Please design the cover that keeps drips from broken flasks off a shaker's drive. Datum: middle of the opening in the stainless chamber floor, floor level.

- **Curb round the opening:** 354 × 494 mm outside (front to back × across), 12 mm high, corners 27 mm. It holds back the pool.
- **Counterweight:** sweeps a 138 mm radius about a point 32 mm back; top 15 mm up.
- **Three turning shafts, 52 mm across:** at 32 mm back on the centreline, and 133 mm forward, 95.3 mm to each side. Each gets a bonded collar, 76 mm across, with a seal; cover top at most 22 mm up.
- **Six 4.2 mm floor screws:** 285 mm to each side, at 197 mm back, 21.5 and 240 mm forward. The rim sits 2 mm up on a soft gasket.
- **Room:** 226 mm back, 258 mm forward; beyond 223 mm forward, stay below 13 mm.

It is wiped with 70% ethanol, and the chamber runs at up to 60 °C. 400 a year.

The cover must clear a counterweight 15 mm above the floor, yet stay under 22 mm so that the shaft seals fit. A shallow dome does that: its ceiling lies 18.9 mm up and its top 21.6 mm.

I thermoform it from 3 mm ABS sheet and rout the outline and holes, which suits 400 a year. The wall comes out at about 2.7 mm. The sides lean 5° so that the part leaves its mould, and the bends are rounded.

At its foot the dome measures 360 × 500 mm inside. It clears the curb by 2.8 mm there and by 1.9 mm at the curb's top. The shaft holes are 55 mm, 1.5 mm clear all round, and the flat top has room for the 76 mm collars.

The screw holes are 6.5 mm, and the screws get 12 mm stainless washers under their heads. Warmed by 40 K, ABS outgrows the steel floor by about 718 × 63×10⁻⁶ × 40 = 1.8 mm between opposite corner screws, or 0.9 mm at each. Holes of 5.5 mm would give only 0.65 mm, 0.25 mm too little, so the rim would bind on its screws and could lift off the gasket. Holes of 6.5 mm give 1.15 mm. The screws are tightened only until the rim sits 2 mm up, so that it can slide under the washers. Even fitted 1.15 mm off centre, the cover clears the shafts by 0.35 mm. Resistance to ethanol is to be tested.

The part in FreeCAD (millimetres):

```python
"""Spill cover. Its origin lies 2 mm above the brief's datum, level with the rim's underside; x points forward."""

import math
import FreeCAD as App
import Part
from FreeCAD import Vector

SIDES = (-1, 1)
SCREW_HOLE = 6.5  # room for the warm cover to grow round its 4.2 mm screws, under 12 mm washers
WELL_X, WELL_W, WELL_L = -360, 500, 360  # middle of the floor's opening, from the cabinet's front; width and length inside the dome's foot
COVER_X, COVER_W, COVER_H, COVER_T, COVER_R = (-572, -105), 600, 19.6, 2.7, 12
COVER_HOLES = [Vector(x - WELL_X, s * (COVER_W / 2 - 15), 0) for x in (COVER_X[0] + 15, sum(COVER_X) / 2, COVER_X[1] - 15) for s in SIDES]
SHAFT_CIRCLE = 110
DRIVE_X = -282
SHAFTS = [(SHAFT_CIRCLE * math.cos(math.radians(a)), SHAFT_CIRCLE * math.sin(math.radians(a))) for a in (180, -60, 60)]
WEB_D = 52


def rounded_rectangle(length, width, r, z):
    """A wire round the Z axis at height z."""
    x, y = length / 2, width / 2
    a, b = x - r, y - r
    up = Vector(0, 0, 1)
    return Part.Wire([
        Part.makeLine(Vector(x, -b, z), Vector(x, b, z)),
        Part.makeCircle(r, Vector(a, b, z), up, 0, 90),
        Part.makeLine(Vector(a, y, z), Vector(-a, y, z)),
        Part.makeCircle(r, Vector(-a, b, z), up, 90, 180),
        Part.makeLine(Vector(-x, b, z), Vector(-x, -b, z)),
        Part.makeCircle(r, Vector(-a, -b, z), up, 180, 270),
        Part.makeLine(Vector(-a, -y, z), Vector(a, -y, z)),
        Part.makeCircle(r, Vector(a, -b, z), up, 270, 360),
    ])


def holes(points, d, reach=8):
    return [Part.makeCylinder(d / 2, 2 * reach, p - Vector(0, 0, reach)) for p in points]


def cover_body(wall=0):
    """The spill cover's inner face, or with wall its outer one."""
    length, width, r = WELL_L + 2 * wall, WELL_W + 2 * wall, 30 + wall
    height = COVER_H - COVER_T + wall
    inset = height * math.tan(math.radians(5))
    body = Part.makeLoft([
        rounded_rectangle(length, width, r, 0),
        rounded_rectangle(length - 2 * inset, width - 2 * inset, r - inset, height),
    ], True, True)
    top = [e for e in body.Edges if abs(e.CenterOfMass.z - height) < 0.01]
    body = body.makeFillet(5 + wall, top)

    slab = Part.makeBox(COVER_X[1] - COVER_X[0], COVER_W, 10 + wall,
                        Vector(COVER_X[0] - WELL_X, -COVER_W / 2, -10))
    body = body.fuse(slab).removeSplitter()
    root = [e for e in body.Edges
            if abs(e.CenterOfMass.z - wall) < 0.01
            and abs(e.CenterOfMass.x) < length / 2 + 1
            and abs(e.CenterOfMass.y) < width / 2 + 1]
    return body.makeFillet(6 - wall, root)


WEB_HOLE = WEB_D + 3
SHAFT_HOLES = [Vector(DRIVE_X + x - WELL_X, y, COVER_H) for x, y in SHAFTS]

cover = cover_body(COVER_T).cut(cover_body()).removeSplitter()
corners = [e for e in cover.Edges if e.BoundBox.XLength < 0.01 and e.BoundBox.YLength < 0.01]
cover = cover.makeFillet(COVER_R, corners)
cover = cover.cut(holes(SHAFT_HOLES, WEB_HOLE) + holes(COVER_HOLES, SCREW_HOLE))

result = cover
Part.show(result)
```
